A sheet-steel connector box at a robot's foot holds a circuit board and terminals, and its top must keep out oil mist. This part gives the bare upper edges of the walls a face for the seal and a hold for the lid's screws.

- Box: 180 x 330 mm outside, walls 3 mm thick. The two corners toward the robot are square, the other two rounded 6 mm.
- Lid: 180 x 330 mm, all four corners rounded 6 mm, with ten 4.5 mm holes 10 mm in from the edges. Four lie along each long side, at 52 and 155 mm either way from its middle, and one in the middle of each short side.
- Seal: foam, 3 mm thick, to be squeezed to 2 mm.
- Hands and parts need an opening of at least 130 x 280 mm.
- The lid comes off for service, and no loose nuts may fall inside.
- 100 boxes a year, one in each.

A 3 mm wall edge is too narrow for foam and has no room for a screw. A flat frame of 3 mm DC01 solves both. It is laser-cut in one piece and welded on top of the walls, all round, so that no joint crosses the seal. Its corners are round like the lid's, so the walls' two square ones stand out 2.5 mm past it, and the weld fills that step.

The frame is 18 mm wide. The screws stand 10 mm in from the outer edge, which leaves 8 mm to the inner one, so foam surrounds every hole. The opening is still 144 x 294 mm.

The ten holes are tapped M4 in the frame itself, so there are no nuts to drop. Three millimetres gives about four turns of thread, enough for screws that only press foam. The holes run through into the box, and foam round them does not stop mist that creeps in along a thread, so the screws go in with medium-strength thread-locking compound, fresh each time the lid has been off. The threads are cut after welding, because heat and spatter would spoil them.

The model, in CadQuery:

```python
"""Box rim, z up. The origin is on the robot's upright axis at floor level: 70 mm outside the box's
long side, midway along it, and 250 mm under the frame."""

import cadquery as cq


def grid(us, vs):
    return [(u, v) for u in us for v in vs]


def both(v, middle=0):
    return (middle - v, middle + v)


BOX_X, BOX_Y, BOX_TOP, BOX_T = (70, 250), 165, 258, 3
GASKET_GAP = 2
RIM_W = 18
LID_INSET = 10
RIM_Z = BOX_TOP - 2 * BOX_T - GASKET_GAP
BOX_LID_SPOTS = grid((BOX_X[0] + LID_INSET, BOX_X[1] - LID_INSET), (*both(BOX_Y - LID_INSET), *both(52))) + grid((sum(BOX_X) / 2,), both(BOX_Y - LID_INSET))
RIM_HOLE_D = 4


def block(xs, ys, zs, r):
    """A block between limits, its upright corners rounded by r."""
    return (
        cq.Workplane("XY", origin=(sum(xs) / 2, sum(ys) / 2, zs[0]))
        .rect(xs[1] - xs[0], ys[1] - ys[0])
        .extrude(zs[1] - zs[0])
        .edges("|Z")
        .fillet(r)
    )


def box_frame(z, t):
    outer = block(BOX_X, both(BOX_Y), (z, z + t), 2 * BOX_T)
    inner = block((BOX_X[0] + RIM_W, BOX_X[1] - RIM_W), both(BOX_Y - RIM_W), (z, z + t), 2 * BOX_T)
    return outer.cut(inner)


rim = (
    box_frame(RIM_Z, BOX_T)
    .faces(">Z")
    .workplane(origin=(0, 0, 0))
    .pushPoints(BOX_LID_SPOTS)
    .hole(RIM_HOLE_D)
)

result = rim
```
